- Job: the fixed, internally toothed ring of a 50 to 1 strain wave reducer. 10,000 a year.
- Datum: its input-side face, on the gear's axis.
- Housing: 70 mm H7 bore, stepping down to 54 mm H7 on the output side. 16 M3 screws on a 62 mm circle; four 3 mm dowels at 90 degrees on the same circle, midway between screws. A 54 x 1 O-ring seals at each side.
- Mating gear: flexible, 100 teeth, module 0.5, from 1.2 to 10 mm behind the datum. Tips 51.4 mm across when round. Teeth 0.64 mm thick at 50.9 mm across, at their front end, with flanks at about 22 degrees there.
- Two opposite lobes lift those teeth by 0.55 mm at the front and 0.36 mm at the back. Between the lobes they drop clear.
- The bearing under them ends 7.3 mm behind the datum.
- No play at a lobe: flanks 0.003 mm tight.
- Torque: 73 N m at every start, 127 N m rarely. Greased; stored and shipped for weeks.

A 50 to 1 ratio against 100 teeth needs 102 here. They are broached, which suits 10,000 rings a year, in a forged and turned ring of 42CrMo4 at 30 HRC.

The flanks are straight at 22 degrees to follow the mating flank, and the tip corners are R0.35 to lead the teeth in. Roots at 52.6 mm clear the lifted tips by 0.05 mm. Both tooth ends are chamfered.

The flange is 7.5 mm wide, so it backs the teeth over the bearing. The 3 mm pilot behind it is only 0.7 mm thick over the roots; it just centres, and is turned down after broaching so that it can't spring under the cut.

Screw holes are 3.2 mm. At 3.5 kN each, 16 screws of class 12.9 hold 16 × 3.5 kN × 0.15 × 31 mm = 260 N m by friction. The face grooves are 0.75 mm deep and squeeze the O-ring by a quarter. Oil keeps rust off.

The model, in CadQuery:

```python
"""Circular spline."""

import math
import cadquery as cq

MODULE = 0.5
CUP_TEETH = 100
RING_TEETH = CUP_TEETH + 2
PRESSURE_ANGLE = 20
SHIFT = 1.35  # leaves a rim of 0.51 under the roots, which carries the tooth loads as well as the wave
THINNING = 0.23  # at the crest; wide gaps let the toothed rim bend
DEFLECTION = MODULE  # of the cup's rim over the balls: out at the lobes, in between them
LEAD_TAPER = 0.35  # degrees on each flank of the cup, falling away both ways from the crest
CREST = 7  # from the mouth; behind it the rim has no bearing under it, and its teeth are relieved
PRELOAD = 0.003  # on each flank at a lobe, at the teeth's front end
OVERRUN = 0.1  # of a cut beyond the metal
BEARING_WIDTH = 7.24
BEARING_INSET = 0.1  # below the cup's mouth
BALL_DEPTH = BEARING_INSET + BEARING_WIDTH / 2
CUP_PLAY = 0.01  # round the outer ring: only the sprung wall grips it, so it goes in and out by hand; the seat is ground
CUP_DEPTH = 26
BAND_START = 1.2  # the teeth stand from here
LIFT = DEFLECTION - CUP_PLAY / 2  # of a tooth at a lobe, over the balls
RING_D = 70  # h6 register of a size 20 housing
FLANGE_WIDTH = 7.5
RING_CHAMFER = 0.5
PILOT_D = 54  # h6 pilot of a size 20 housing; it only centres, since the teeth bear within the flange
PILOT_HEIGHT = 3
PILOT_LEAD_IN = 0.2
PILOT_LEAD_IN_LENGTH = 0.5
RING_WIDTH = FLANGE_WIDTH + PILOT_HEIGHT
FACE_GROOVE_WIDTH = 1.5
FACE_GROOVE_DEPTH = 0.75  # squeezes the O-ring by 25%
RING_TIP_D = 51.3
RING_TIP_RADIUS = 0.35  # round tips lead the cup's teeth into mesh
RING_FLANK_ANGLE = 22  # follows the cup's teeth as they slide in, so that many share the load
CONTACT_D = 50.9  # of the cup, where the flanks touch at a lobe: clear of its tips
RING_ROOT_D = 52.6  # 0.05 over the cup's tips where they lift most
RING_ROOT_RADIUS = 0.1
RING_MOUTH_D = 52.7  # the teeth are chamfered out to this at both ends
TOOTH_CHAMFER = 1
HOLE_CIRCLE = 62
SCREWS = 16
SCREW_HOLE = 3.2  # ISO 273 fine, for M3
DOWELS = 4
DOWEL_HOLE = 3  # midway between two screws; H7, for ISO 2338 dowels
HOLE_CHAMFER = 0.1


def polar(radius, angle):
    return radius * math.cos(angle), radius * math.sin(angle)


def half_tooth(radius, depth):
    """Half the angle that a tooth of the cup takes up at that radius, so far behind the mouth."""
    pressure = math.radians(PRESSURE_ANGLE)
    there = math.acos(MODULE * CUP_TEETH / 2 * math.cos(pressure) / radius)
    taper = 2 * abs(depth - CREST) * math.tan(math.radians(LEAD_TAPER))
    thickness = math.pi / 2 + 2 * SHIFT * math.tan(pressure) - (THINNING + taper) / MODULE
    return thickness / CUP_TEETH + (math.tan(pressure) - pressure) - (math.tan(there) - there)


def ring_flank():
    """Tip and root of one side of the circular spline's gap on the X axis. It lies on the cup's flank as that stands at a lobe, at the teeth's front end."""
    x, y = polar(CONTACT_D / 2, half_tooth(CONTACT_D / 2, BAND_START))
    lift = LIFT * (CUP_DEPTH - BAND_START) / (CUP_DEPTH - BALL_DEPTH)
    slope = math.tan(math.radians(RING_FLANK_ANGLE))
    return [(d / 2, y - PRELOAD + (x + lift - d / 2) * slope) for d in (RING_TIP_D, RING_ROOT_D)]


def ring_outline():
    """Corners of all the circular spline's gaps, joined by the flat tips of the teeth between them."""
    (tip_x, tip_y), (root_x, root_y) = ring_flank()
    gap = [(tip_x, -tip_y), (root_x, -root_y), (root_x, root_y), (tip_x, tip_y)]
    return [
        polar(math.hypot(x, y), math.atan2(y, x) + 2 * math.pi * i / RING_TEETH)
        for i in range(RING_TEETH)
        for x, y in gap
    ]


rim, pilot, mouth, tip = RING_D / 2, PILOT_D / 2, RING_MOUTH_D / 2, RING_TIP_D / 2
bore = tip - OVERRUN
chamfered = TOOTH_CHAMFER * (mouth - bore) / (mouth - tip)
groove = pilot + FACE_GROOVE_WIDTH

ring = (
    cq.Workplane("XZ")
    .polyline([
        (mouth, 0),
        (bore, -chamfered),
        (bore, chamfered - RING_WIDTH),
        (mouth, -RING_WIDTH),
        (pilot - PILOT_LEAD_IN, -RING_WIDTH),
        (pilot, PILOT_LEAD_IN_LENGTH - RING_WIDTH),
        (pilot, FACE_GROOVE_DEPTH - FLANGE_WIDTH),
        (groove, FACE_GROOVE_DEPTH - FLANGE_WIDTH),
        (groove, -FLANGE_WIDTH),
        (rim - RING_CHAMFER, -FLANGE_WIDTH),
        (rim, RING_CHAMFER - FLANGE_WIDTH),
        (rim, -RING_CHAMFER),
        (rim - RING_CHAMFER, 0),
        (groove, 0),
        (groove, -FACE_GROOVE_DEPTH),
        (pilot, -FACE_GROOVE_DEPTH),
        (pilot, 0),
    ])
    .close()
    .revolve(360, (0, 0, 0), (0, 1, 0))
)

for face in (cq.Plane.XY(), cq.Plane((0, 0, -FLANGE_WIDTH), (1, 0, 0), (0, 0, -1))):
    for count, start, d in ((SCREWS, 180 / SCREWS, SCREW_HOLE), (DOWELS, 0, DOWEL_HOLE)):
        ring = (
            ring.copyWorkplane(cq.Workplane(face))
            .polarArray(HOLE_CIRCLE / 2, start, 360, count)
            .cskHole(d, d + 2 * HOLE_CHAMFER, 90, FLANGE_WIDTH)
        )

# straight flanks between round tips and round roots
middle = (RING_TIP_D + RING_ROOT_D) / 4
gaps = (
    cq.Workplane("XY")
    .polyline(ring_outline())
    .close()
    .extrude(-RING_WIDTH)
    .edges("|Z")
    .filter(lambda e: math.hypot(e.Center().x, e.Center().y) < middle)
    .fillet(RING_TIP_RADIUS)
    .edges("|Z")
    .filter(lambda e: math.hypot(*e.startPoint().toTuple()[:2]) > RING_ROOT_D / 2)
    .fillet(RING_ROOT_RADIUS)
)

result = ring.cut(gaps)
```
